A clamp in an exhibition machine is driven by a horizontal screw. Its motor and its thrust bearing share one platform, made once a year, in full view of visitors who should see what lies beneath.

Datum: the middle of four supporting posts, with x along the screw, away from the jaw.

- Posts: 10 mm in diameter, at x = ±34, y = ±27, each with an M4 screw from above.
- Motor bracket: M4 screws at x = 9 and 23, y = 0.
- Bearing housing: M3 screws at x = -37.6 and -23.6, y = ±14. Its foot reaches back to x = -18.6.
- The screw's axis is 37 mm above the platform's top. Thrust is 190 N rated and 280 N at stall, both ways.
- A fixed table ends at x = -45.
- Below, 24 mm is free for nuts.

Visitors should see through it, so I use clear acrylic, and then have to check that it is strong and stiff enough. I start with 6 mm sheet. At stall, 280 N acts about 40 mm above the plate's middle. The posts are 68 mm apart, so the rear pair holds about 165 N. At the back of the bearing's foot, 53 mm from those posts, the plate bends with 8.7 N m.

A plate 74 mm wide and 6 mm thick has a section modulus of 444 mm³, which gives 20 MPa. Sheet of 3 mm would see four times that, about the strength of acrylic, so I go no thinner than 6 mm.

That makes it strong, but not stiff. Between the bearing's foot and the bracket's first screw, 27.6 mm of plate carry 6.4 N m on average at stall. With 3.2 GPa for acrylic and a second moment of area of 1332 mm⁴, they bend by 2.4°, and by 1.6° at rated thrust. The bracket's foot stiffens them in only one direction of thrust, and the jaw coupling between motor and screw takes about 1°. The coupling's middle, at x = -32.5, lies 26 mm from the middle of the bend, so at stall the two shafts also stand 1.1 mm out of line there, and it takes only about 0.1 mm. So 6 mm sheet is too thin. Sheet of 10 mm would bend by 0.5° at stall, but still leave the shafts 0.25 mm out of line. So I take 15 mm. The thrust then acts 44.5 mm above the plate's middle, and the same stretch carries 7.1 N m on average, but the second moment of area is 20,800 mm⁴. That brings the bend at stall down to about 0.2° and the offset to 0.08 mm, and the stress to 3.5 MPa.

The plate's top has to stay at its height, so the extra 9 mm go downward. I ask the designer of the posts to make these four 26 mm long instead of 35 mm; their own screws stay as they are. The screws of the bracket and the bearing housing become 9 mm longer, M4 x 25 and M3 x 25. That leaves 15 mm free below for the nuts, which is enough.

The outline is 88 by 74 mm with 3 mm corners. It leaves 1 mm to the fixed table. All ten holes are plain clearance holes, 4.5 mm for M4 and 3.4 mm for M3. The motor bracket and the bearing housing get nuts underneath, because threads in acrylic crack and strip. The laser cuts the outline. The holes are drilled, because a laser's cut tapers in sheet this thick.

The part in FreeCAD (millimetres):

```python
"""Pedestal. x counts from the clamp's middle, so the middle of the four posts is at x = 240; z = 0 is the underside."""

import FreeCAD as App
import Part
from FreeCAD import Vector


def corners(dx, dy, about=(0, 0)):
    return [(about[0] + i * dx / 2, about[1] + j * dy / 2) for i in (-1, 1) for j in (-1, 1)]


M3, M4, M5 = 3, 4, 5
CLEAR = {M3: 3.4, M4: 4.5, M5: 5.5}
WASHER = 0.5  # ISO 7089 M3, and shim rings
THIN_FLANGE = 1.1
PEDESTAL = 15  # thinner sheet bends too far for the motor's coupling
PEDESTAL_POSTS = corners(68, 54, (240, 0))
CLAMP_MOTOR_X = 227
BRACKET_SCREWS_X = (CLAMP_MOTOR_X + 22, CLAMP_MOTOR_X + 36)
COUPLING_LENGTH = 25
COUPLING_X = CLAMP_MOTOR_X - 7
THRUST_WALL = 8
THRUST_SCREWS = corners(14, 28, (24, 0))
THRUST_X = COUPLING_X - COUPLING_LENGTH - WASHER - THIN_FLANGE - THRUST_WALL


def holes(d, points):
    """Cylinders for round holes through the plate."""
    return [Part.makeCylinder(d / 2, PEDESTAL + 2, Vector(x, y, -1)) for x, y in points]


plate = Part.makeBox(284 - 196, 37 + 37, PEDESTAL, Vector(196, -37, 0))
plate = plate.makeFillet(3, [e for e in plate.Edges if e.BoundBox.ZLength > PEDESTAL / 2])
plate = plate.cut(
    holes(CLEAR[M4], PEDESTAL_POSTS + [(x, 0) for x in BRACKET_SCREWS_X])
    + holes(CLEAR[M3], [(THRUST_X + x, y) for x, y in THRUST_SCREWS])
)

result = plate
Part.show(result)
```
